Design the wheel that drives a rubber track with steel cores. The track has a 72 mm pitch and windows 40 mm long and 24 mm wide; its pull line lies 9.5 mm outside its inner face, and its tread ends 32 mm outside that face. At 96 rpm the machine must run 5 km/h. The wheel bolts to a hub with a 60 mm spigot, a 120 mm flange and six M10 threads on a 92 mm circle. Peak torque is 480 N m. Earth and stones are carried in with the track and must find a way out. Expect constant grinding by sand. 160 pieces a year.

5 km/h is 83.3 m a minute; at 96 rpm and 72 mm pitch that asks for 12 teeth. The pitch radius is then 137.5 mm, and the track's inner face rests on a disc of 128 mm radius.

Sand decides the material: 450 HB wear plate, 20 mm thick, which leaves 2 mm on each side in the window. The teeth are 38 mm wide at the root, 1 mm clear at each end, and taper to a rounded tip at a radius of 152, 8 mm below the tread's tips. Strength is no issue: 480 N m is 3.5 kN at the pitch line.

A flat profile needs only the laser; the six 11 mm bolt holes are drilled in a jig. Six 50 mm holes let earth out. They start at a radius of 61 mm, just outside the hub's flange, and leave 36 mm spokes between them.

CAD program (CadQuery, mm):

```python
"""Sprocket."""

import cadquery as cq

CLEAR = {3: 3.2, 6: 6.6, 8: 9, 10: 11, 12: 13.5, 16: 17.5}
WELD_GAP = 0.3
SPROCKET_TEETH = 12
WHEEL_RADIUS = 128
TRACK_WINDOW = (40, 24)
HUB_D = 60
SPROCKET_T, SPROCKET_TIP, SPROCKET_PCD, SPROCKET_BOLTS = 20, 152, 92, 6

root = TRACK_WINDOW[0] / 2 - 1

outline = cq.Wire.makePolygon(
    [
        cq.Vector(WHEEL_RADIUS - 8, -root, 0),
        cq.Vector(WHEEL_RADIUS + 4, -root, 0),
        cq.Vector(SPROCKET_TIP, -7, 0),
        cq.Vector(SPROCKET_TIP, 7, 0),
        cq.Vector(WHEEL_RADIUS + 4, root, 0),
        cq.Vector(WHEEL_RADIUS - 8, root, 0),
    ],
    close=True,
)
outline = outline.fillet(
    12, [v for v in outline.Vertices() if abs(v.Center().x - (WHEEL_RADIUS + 4)) < 0.01]
)
outline = outline.fillet(
    5, [v for v in outline.Vertices() if abs(v.Center().x - SPROCKET_TIP) < 0.01]
)
tooth = cq.Workplane("XY").add(outline).toPending().extrude(SPROCKET_T)

sprocket = (
    cq.Workplane("XY")
    .circle(WHEEL_RADIUS)
    .extrude(SPROCKET_T)
)
for i in range(SPROCKET_TEETH):
    sprocket = sprocket.union(tooth.rotate((0, 0, 0), (0, 0, 1), i * 360 / SPROCKET_TEETH))

holes = (
    cq.Workplane("XY")
    .circle((HUB_D + WELD_GAP) / 2)
    .polarArray(SPROCKET_PCD / 2, 30, 360, SPROCKET_BOLTS)
    .circle(CLEAR[10] / 2)
    .polarArray(86, 0, 360, SPROCKET_BOLTS)  # mud holes
    .circle(25)
    .extrude(SPROCKET_T)
)

result = sprocket.cut(holes).translate((0, 0, -SPROCKET_T / 2))
```
